Ceramic substrates, 50.8 square, are bonded at 200 °C. This part heats them evenly and carries the clamp. Heights from its underside; angles from the heater's side.

- Substrate surface at 15. It lies flat on the middle, and its corners must not catch on anything.
- Heater: 100 W cartridge, Ø6.46 × 70, pushed in radially. Temperature probe Ø2.96 × 31, parallel to it and 10 beside it. Both must be held.
- Three M4 screws on radius 37, at 60°, 180° and 300°, hold the part down on ceramic tubes of Ø10.
- Thermal cut-out with an M4 stud underneath, 16 from the axis, on the side away from the probe.
- Clamp, along the 120° line: M3 threads at 32 and 40, and a pair at −32, 9 to either side.
- It stands in a cup of Ø118 inside.
- 150 a year.

Even heat from a single cartridge asks for a good conductor, so the plate is 6061, turned from a slug, Ø92 × 15 mm. The substrate's 72 mm diagonal lies wholly on it. It weighs about 258 g and stores 231 J/K; 100 W brings it to 200 °C in some 7 minutes, losses aside.

The heater's bore, 6.5 mm and reamed, runs through the axis, 5 mm above the underside and 72 deep. The close fit matters, as an air gap would overheat the cartridge. The probe's 3 mm bore lies at the same height. A set screw from above holds each.

The three M4 heads are sunk 1 mm below the surface, so that no corner catches on them and the clamp's jaw at −32 can lie over one. The clamp's threads stay shallow and end above the level of the heater's bore.

6061 slowly loses its temper at 200 °C. Here it carries only a light clamp, so that is acceptable.

CAD program (OpenSCAD, mm):

```openscad
// Hot plate. Its underside lies at z = 90, and the heater's side at 112 degrees from the x axis.

$fn = 96;
eps = 0.01;

WASHER_T = 0.5;
LEAD_SIDE = 112;
HOT_PLATE_D = 92;
HOT_PLATE_Z = 90;
HOT_PLATE_TOP = 105;
HOT_PLATE_EDGE_R = 0.8;
HOT_PLATE_SCREW_L = 50;
HEATER_D = 6.46;
HEATER_L = 70;
PROBE_D = 2.96;
PROBE_L = 31;
PROBE_Y = 10;
CLAMP_SIDE = LEAD_SIDE + 120;
WORK_JAW_T = 1.5;

// A cylinder between two heights on the z axis.
module bore(d, start, end) {
    translate([0, 0, min(start, end)])
        cylinder(d = d, h = abs(end - start));
}

// A thread, 1.5 pitches past the tip, with the tap drill beyond.
module tapped(d, pitch, length) {
    bore(d, eps, -length - 1.5 * pitch);
    bore(d - pitch, eps, -length - 3.5 * pitch);
}

module blank() {
    r = HOT_PLATE_EDGE_R;
    rotate_extrude($fn = 360)
        polygon([
            [0, HOT_PLATE_Z],
            [HOT_PLATE_D / 2, HOT_PLATE_Z],
            for (a = [0 : 7.5 : 90])
                [HOT_PLATE_D / 2 - r + r * cos(a), HOT_PLATE_TOP - r + r * sin(a)],
            [0, HOT_PLATE_TOP]
        ]);
}

difference() {
    blank();

    // heater and thermocouple
    rotate([0, 0, LEAD_SIDE]) {
        translate([HOT_PLATE_D / 2, 0, HOT_PLATE_Z + 5])
            rotate([0, 90, 0])
                bore(6.5, -HEATER_L - 2, 1);
        translate([HOT_PLATE_D / 2, PROBE_Y, HOT_PLATE_Z + 5])
            rotate([0, 90, 0])
                bore(3, -PROBE_L - 1, 1);
    }

    // hot plate screws, counterbored
    for (k = [0 : 2])
        rotate([0, 0, LEAD_SIDE + 60 + 120 * k])
            translate([37, 0, HOT_PLATE_TOP - 5]) {
                bore(4.5, eps, -HOT_PLATE_SCREW_L);
                bore(8, 0, 6);
            }

    rotate([0, 0, CLAMP_SIDE]) {
        // work jaw screws
        for (side = [-1, 1])
            translate([-32, side * 9, HOT_PLATE_TOP + WORK_JAW_T + WASHER_T])
                tapped(3, 0.5, 6);

        // the threads of two shoulder screws
        for (x = [32, 40])
            translate([x, 0, HOT_PLATE_TOP])
                tapped(3, 0.5, 4.5);
    }

    rotate([0, 0, LEAD_SIDE]) {
        // the thermal cut-out's stud
        translate([0, -16, HOT_PLATE_Z])
            rotate([180, 0, 0])
                tapped(4, 0.7, 6);

        // set screws for the heater and the thermocouple
        for (p = [[0, HEATER_D], [PROBE_Y, PROBE_D]])
            translate([37, p[0], HOT_PLATE_Z + 11 + p[1] / 2])
                bore(3, 4, -7.5);
    }
}
```
